- Large wheel of the first gear stage that rolls a robot's forearm.
- Datum: the face of a bearing's inner ring, which the wheel clamps; distances run backward from it.
- Shaft: 19.99 mm, ending at 22 mm, with a 6 x 18 key centred at 11 mm.
- Mating pinion: module 1.25, 14 teeth, profile shift +0.5, teeth from 7 to 23 mm, centres 81.25 mm apart. The mesh needs 0.12 mm of play.
- From 0 to 4 mm the wheel passes through a 35 mm hole in a fixed plate. Another gear turns behind 25 mm. The casing leaves 150 mm across.
- Torque: 86 N m at peak, in both directions.
- Tooth flanks cannot be ground after hardening.
- Runs in oil; 400 a year.

The centres fix 116 teeth: 1.25 x (14 + 116) / 2 = 81.25 mm. A shift of -0.5 balances the pinion's, and the tip comes to 146 mm, 1.9 mm inside the casing.

16MnCr5 is turned, hobbed and case-hardened, and then only its seats are ground. Hobbing the teeth slightly thin provides this wheel's half of the play.

The torque reverses, so the hub must not rock on its key. The key alone would see about 290 MPa. The bore is 19.97 mm and shrinks on with 0.02 mm of grip, good for roughly 100 N m at a friction of 0.12, and the key backs it up. At 150 °C the bore grows by 0.03 mm and slides over.

The teeth are 14 mm wide. A 32 mm hub runs on through the plate's hole to the bearing. Six 24 mm holes lighten the web.

The part in CadQuery (millimetres):

```python
"""Counter wheel. Warmed to 150 C, it slides over its key and shrinks on.

The bearing's face, the brief's datum, lies at Z = 112; the brief's distances run from it toward -Z.
"""

import math
import cadquery as cq

LEAD_IN = 0.5
PRESS = 0.03
KEY_WIDTH, KEY_IN_HUB = 6, 2.8  # DIN 6885
MODULE, TEETH, PLAY, SHIFT = 1.25, 116, 0.12, -0.5  # the flanks stay as hobbed and hardened
BEARING_BORE, BEARING_WIDTH = 20, 12
BRIDGE_SEAT = 124
COUNTER_TEETH = (90, 104)
HUB = 32


def half_gap(radius):
    """Half the angle between two involute teeth at that radius."""
    pressure, pitch_radius = math.radians(20), MODULE * TEETH / 2
    roll = math.acos(pitch_radius * math.cos(pressure) / radius)
    gap = MODULE * (math.pi / 2 - 2 * SHIFT * math.tan(pressure)) + PLAY / 2
    return gap / (2 * pitch_radius) + math.tan(roll) - roll - math.tan(pressure) + pressure


def flank(radius, side):
    angle = side * half_gap(radius)
    return radius * math.cos(angle), radius * math.sin(angle)


start, shoulder = COUNTER_TEETH
end = BRIDGE_SEAT - BEARING_WIDTH
top = MODULE * (TEETH + 2 + 2 * SHIFT) / 2
root = top - 2.25 * MODULE
bore = (BEARING_BORE - PRESS) / 2

# Every square outer corner is broken
wheel = (
    cq.Workplane("XZ")
    .polyline([
        (bore + LEAD_IN, start),
        (top - LEAD_IN, start),
        (top, start + LEAD_IN),
        (top, shoulder - LEAD_IN),
        (top - LEAD_IN, shoulder),
        (HUB / 2, shoulder),
        (HUB / 2, end - LEAD_IN),
        (HUB / 2 - LEAD_IN, end),
        (bore + LEAD_IN, end),
        (bore, end - LEAD_IN),
        (bore, start + LEAD_IN),
    ])
    .close()
    .revolve(360, (0, 0, 0), (0, 1, 0))
)

holes = (
    cq.Workplane("XY", origin=(0, 0, start))
    .polarArray(86 / 2, 0, 360, 6)
    .circle(24 / 2)
    .extrude(shoulder - start)
)
wheel = wheel.cut(holes)

# A hub's keyway to DIN 6885, toward X
keyway = cq.Workplane("XY", origin=(0, 0, start)).box(
    BEARING_BORE / 2 + KEY_IN_HUB, KEY_WIDTH, end - start, centered=(False, True, False)
)
wheel = wheel.cut(keyway)

# Spur teeth; one of them points along X
middle, outer = (root + top) / 2, top + 0.1
gap = (
    cq.Workplane("XY", origin=(0, 0, start))
    .moveTo(*flank(root, -1))
    .threePointArc(flank(middle, -1), flank(outer, -1))
    .lineTo(top + 0.4, 0)
    .lineTo(*flank(outer, 1))
    .threePointArc(flank(middle, 1), flank(root, 1))
    .close()
    .extrude(shoulder - start)
    .val()
)
gaps = cq.Workplane("XY").polarArray(0, 180 / TEETH, 360, TEETH).eachpoint(lambda loc: gap.moved(loc))

result = wheel.cut(gaps)
```
